Under a robotic mower, a flat plastic hatch closes the battery's bay, and the owner may open it each winter. The gasket lies in a groove of the hatch, between an outer wall of 120.8 x 60.8 mm with 8.4 mm corners and an inner wall of 109.2 x 49.2 mm. Four screws, 36 mm lengthwise and 35 mm sideways from the centre, pull the hatch on to pads that leave a gap of 2 mm for the seal. It faces wet grass and a hose's jet (IPX5), and both plastic faces may be slightly warped. Yearly need: 20,000.

Only four screws hold a flat hatch that may be warped, so the seal has to be soft and to follow the faces. A solid rubber ring squeezed this far would bow the hatch between its screws. Closed-cell EPDM foam doesn't soak up water, and at a third of squeeze it presses with only about 0.09 MPa.

I make it 3 mm thick, so the 2 mm gap squeezes it by that third. The ring is 120 x 60 mm outside and 5 mm wide, which leaves 0.4 mm to each wall of the groove. Its area is 1,650 mm², so closing takes about 150 N, or 38 N a screw.

It is cut in one piece from sheet on a steel-rule die. There is no joint, and the tool is cheap. The middle is waste, which so thin a sheet can afford.

The model, in CadQuery:

```python
"""Hatch gasket, lying on z = 0. x runs lengthwise from the mower's rear axle, so the hatch's centre is at x = 8, y = 0."""

import cadquery as cq

PACK_X = 8
HATCH_SIZE = (120, 60)
HATCH_R = 8
GASKET_W = 5
GASKET_T = 3


def panel(x, size, radius, grow, height):
    """A plate with round corners centred on x, grown all round."""
    return (
        cq.Workplane("XY", origin=(x, 0, 0))
        .rect(size[0] + 2 * grow, size[1] + 2 * grow)
        .extrude(height)
        .edges("|Z")
        .fillet(radius + grow)
    )


def hatch_panel(grow, height):
    return panel(PACK_X, HATCH_SIZE, HATCH_R, grow, height)


result = hatch_panel(0, GASKET_T).cut(hatch_panel(-GASKET_W, GASKET_T))
```
